- Clicks a folding drone arm into its open and folded positions and presses it against its stop there.
- Datum: x from the hinge axis along the arm, z from the arm's lower face.
- Post: 7.8 mm across, top at z = 8.1 with a 0.3 mm chamfer. Two V notches start at z = 2.7; their points lie 2.7 mm from the axis, and their flanks stand 30° to the tangent. Each notch lies 0.4 mm past its stop.
- Channel in the arm: 4.3 mm wide, x = 7 to 18.7, z = 1 to 7.4. A window 4.25 mm wide, with its sill at z = 2.9, leads on to the post.
- Spring: 4 mm across, centred at z = 5.2, pressing 14 N at x = 9.7.
- A rib at x = 10.8, below z = 3, limits retreat.
- The pin is in place before the arm drops over the post.
- 400,000 a year; no lubrication.

Sliding dry under more than 14 N at every fold calls for acetal, which is slippery against most other plastics and moulds accurately at this size.

The nose is a wedge that matches the 30 degree flanks, with a 1 mm radius at its tip. It is long enough to bear on one flank while the notch lies 0.4 mm off centre, and that keeps the arm pressed on its stop. Riding out over the post takes about 0.8 mm of the 1.1 mm before the rib.

Behind the nose a foot reaches down to z = 1.2, below the window's sill, so the spring can't push the pin out before the arm is fitted. The foot stops 0.5 mm short of the channel's end. The pin can thus still advance to take up play in the hinge.

A 0.3 mm chamfer under the nose rides up the post's chamfer during assembly. The arm must go on at its open or folded stop, with the nose over a notch. Anywhere between, the sprung nose overlaps the post by about 1.3 mm, and the two chamfers together take up only 0.6 mm. A pocket from above leaves 1.2 mm side walls, which limits sink marks.

The part in FreeCAD (millimetres):

```python
"""Detent pin. A wedge with a rounded nose; its foot keeps it in the arm until the arm is on its post."""

from math import cos, radians, tan
import FreeCAD as App
import Part
from FreeCAD import Vector

FINE = 0.6  # draft of posts, ribs and cored holes
LEAD_IN = 0.3
RIB = 1.2
PLAY = 0.2  # across a moulded pin in its hole
BARREL_H = 8.7
CAP_Z = BARREL_H + PLAY
CAP_PAD = 0.8
POST_H = CAP_Z - CAP_PAD
NOTCH_R = 2.7
RAMP = 30
NOSE_ROUND = 1
NOTCH_PAST = 0.4  # each notch lies so far beyond its stop: the pin stays on the flank and presses the arm against the stop
PIN_W = 4
PIN_Z = (3, 7.3)
PIN_FOOT = (7.5, 9.7)
PIN_SOLE = 1.2


def slope(angle):
    return tan(radians(angle))


def pull(outline, start, end, draft=FINE):
    """Extrudes an outline along z from start, where it is largest, to end."""
    wires = []
    for z in (start, end):
        points = [Vector(x, y, z) for x, y in outline(abs(z - start) * slope(draft))]
        wires.append(Part.makePolygon(points + points[:1]))
    return Part.makeLoft(wires, True, True)


def wedge(apex, half):
    """The corners of a detent notch, or of the pin's nose, which points to the hinge's axis."""
    return [(apex[0] + half * slope(RAMP), apex[1] - half), apex, (apex[0] + half * slope(RAMP), apex[1] + half)]


def level(part, z):
    """The edges that lie at that height."""
    return [e for e in part.Edges if all(abs(p.z - z) < 1e-3 for p in [e.CenterOfMass] + [v.Point for v in e.Vertexes])]


def pin_outline(inset):
    """The wedge's outline, moved inwards by inset."""
    half = PIN_W / 2 - inset
    back = heel - inset
    return [*wedge((apex + inset / cos(radians(RAMP)), 0), half), (back, half), (back, -half)]


def foot_outline(inset):
    """The foot's outline, moved inwards by inset."""
    half = PIN_W / 2 - inset
    front = toe - (top - PIN_SOLE) * slope(FINE) + inset
    back = heel - inset
    return [(front, -half), (back, -half), (back, half), (front, half)]


def pin_pocket():
    length, width = PIN_W - 0.4, PIN_W - 2 * RIB
    middle = PIN_FOOT[1] - 3
    floor = PIN_Z[0] + RIB
    depth = PIN_Z[1] - floor
    r_top = width / 2
    r_floor = r_top - depth * slope(FINE)
    reach = (length - width) / 2

    section = Part.makePolygon([
        Vector(middle - reach, -r_floor, floor),
        Vector(middle - reach, r_floor, floor),
        Vector(middle - reach, r_top, PIN_Z[1]),
        Vector(middle - reach, -r_top, PIN_Z[1]),
        Vector(middle - reach, -r_floor, floor),
    ])
    core = Part.Face(section).extrude(Vector(2 * reach, 0, 0))

    # half a cone at each end
    end = Part.makeCone(r_floor, r_top, depth, Vector(0, 0, floor), Vector(0, 0, 1), 180)
    ends = []
    for side, angle in ((-1, 90), (1, -90)):
        turned = end.rotated(Vector(0, 0, 0), Vector(0, 0, 1), angle)
        ends.append(turned.translated(Vector(middle + side * reach, 0, 0)))
    return core.multiFuse(ends).removeSplitter()


(low, top), (toe, heel) = PIN_Z, PIN_FOOT
apex = NOTCH_R + NOTCH_PAST * slope(RAMP) + (POST_H - top) * slope(FINE) / cos(radians(RAMP))

pin = pull(pin_outline, top, low)
nose = min(pin.Edges, key=lambda e: e.CenterOfMass.x)
pin = pin.makeFillet(NOSE_ROUND, [nose])
front_edges = sorted(level(pin, low), key=lambda e: e.CenterOfMass.x)[:3]
pin = pin.makeChamfer(LEAD_IN, front_edges)  # the nose rides onto the post's chamfer as the arm goes on
pin = pin.fuse(pull(foot_outline, top, PIN_SOLE)).removeSplitter()
pin = pin.cut(pin_pocket()).removeSplitter()

result = pin
Part.show(result)
```
